Design the bar that carries two swinging knives on a mower's rotor, turning at 3,400 rpm.

Centre: a spindle spigot of 28 mm with two flats 22 mm apart, 5.5 mm long. A 40 mm collar bears from above, and a 44 mm washer with an M12 bolt clamps from below, so the bar must be thicker than the spigot is long. The flats drive it.

Knives: each hangs under the bar on a bush, 136 mm from the axis on opposite sides. The bush has a 16 mm pilot, 5.5 mm long, that enters the bar; an M10 nut, 16 mm across flats, clamps from above. With its bush and screw, each knife pulls outward with about 6 kN.

Stones and sand strike it all day. The rotor must run in balance. 1,000 a year.

Sand wears this bar and stones hit it, so I choose wear steel of 450 HB. It arrives hard and needs no heat treatment after the laser has cut it.

The bar is 6 mm thick. That is 0.5 mm more than spigot and pilots, so neither keeps the clamping off the bar. At the centre the washer bears on the bar itself, and so does a washer under each knife nut. Its outline tapers from a 34 mm radius at the middle, wide enough for collar and washer, to 22 mm at the ends.

At a knife hole, (44 − 16.3) × 6 = 166 mm² carries the knife's 6 kN and 0.2 kN from the 12 g washer under its nut, or 37 MPa. The rest is reserve for blows.

The centre hole copies the spigot and its flats with 0.2 mm of play, with the flats along the bar. The pilot holes are 16.3 mm. That is 0.3 mm wider than the nut's flats, so a bare nut would catch only by its corners, and a knife could work loose. I therefore put a washer of 10.5 × 30 × 2.5 mm under each nut, hardened to 300 HV so that it doesn't dish into the hole. An M10 × 30 screw is long enough: the bush's flange and the knife take 9.5 mm, the bar 6, the washer 2.5 and the nut 10, which makes 28 mm. Everything is symmetrical about the axis, so the flat blank balances without added weights.

CAD program (OpenSCAD, mm):

```openscad
// Blade carrier.

$fn = 192;

SIDES = [-1, 1];  // left, right
KNIFE_AT = 136;
KNIFE_PILOT_D = 16;  // its hole is wider than the nut's flats, so a hardened 30 mm washer lies between
CARRIER_T = 6;
CARRIER_END_R = 22;
CARRIER_MIDDLE_R = 34;
HUB_SPIGOT_D = 28;
HUB_FLATS = 22;

module discs(d, places) {
    for (place = places)
        translate(place) circle(d = d);
}

module flatted(d, flats) {
    intersection() {
        circle(d = d);
        square([d + 1, flats], center = true);
    }
}

linear_extrude(CARRIER_T)
    difference() {
        hull() {
            circle(CARRIER_MIDDLE_R);
            discs(2 * CARRIER_END_R, [for (s = SIDES) [s * KNIFE_AT, 0]]);
        }
        flatted(HUB_SPIGOT_D + 0.2, HUB_FLATS + 0.2);
        discs(KNIFE_PILOT_D + 0.3, [for (s = SIDES) [s * KNIFE_AT, 0]]);
    }
```
